Inside the hanging bay of a wardrobe, a 6 mm plywood back is stiffened by oak strips 12 mm thick. This piece crosses the back at mid-height between two upright strips 436.4 mm apart, and meets 75 mm wide vertical strips above and below. It also carries a loop for a clothes brush, under 5 N, with a 1.5 mm foot 26 mm high; the loop's middle is 14 mm left of this piece's middle, and its two screws, 8 mm long, are 78 mm apart. One goes in each of 150 wardrobes a year.

The loop's screws reach 6.5 mm into the wood, more than the 6 mm sheet has, so the cross-piece must give them depth. Oak 12 mm thick does, and lies level with its neighbours.

It is 436 mm long, which leaves 0.4 mm to slip between the uprights. The 75 mm height matches the vertical strips and leaves more than 20 mm above and below the loop's foot.

Two 1.8 mm pilots, 53 mm left and 25 mm right of the middle, stop the oak from splitting and place the loop. The rest is sawn square and glued to the sheet.

The part in CadQuery (millimetres):

```python
"""Back rail."""

import cadquery as cq

WIDTH = 1190
SIDE_T = 18
JAMB_X = -19  # right edge of the hanging bay's opening
BATTEN_W, BATTEN_T = 75, 12
INNER = WIDTH / 2 - SIDE_T
HANGING = (-INNER, SIDE_T / 2)
HANGING_X = (JAMB_X - INNER) / 2
SHORT = (2.5, 8)
THIN = 1.5
CLIP_HOLES = [(-39, 0), (39, 0)]

# The clip is centred on the hanging bay's opening, the rail between its battens
CLIP_X = HANGING_X - sum(HANGING) / 2
PILOT_D = {3.5: 2.5, 3: 2.1, 2.5: 1.8}[SHORT[0]]

result = (
    cq.Workplane("XZ")
    .rect(HANGING[1] - HANGING[0] - 2 * BATTEN_W, BATTEN_W)
    .extrude(-BATTEN_T)
    .pushPoints([(CLIP_X + x, z) for x, z in CLIP_HOLES])
    .hole(PILOT_D, SHORT[1] - THIN)
)
```
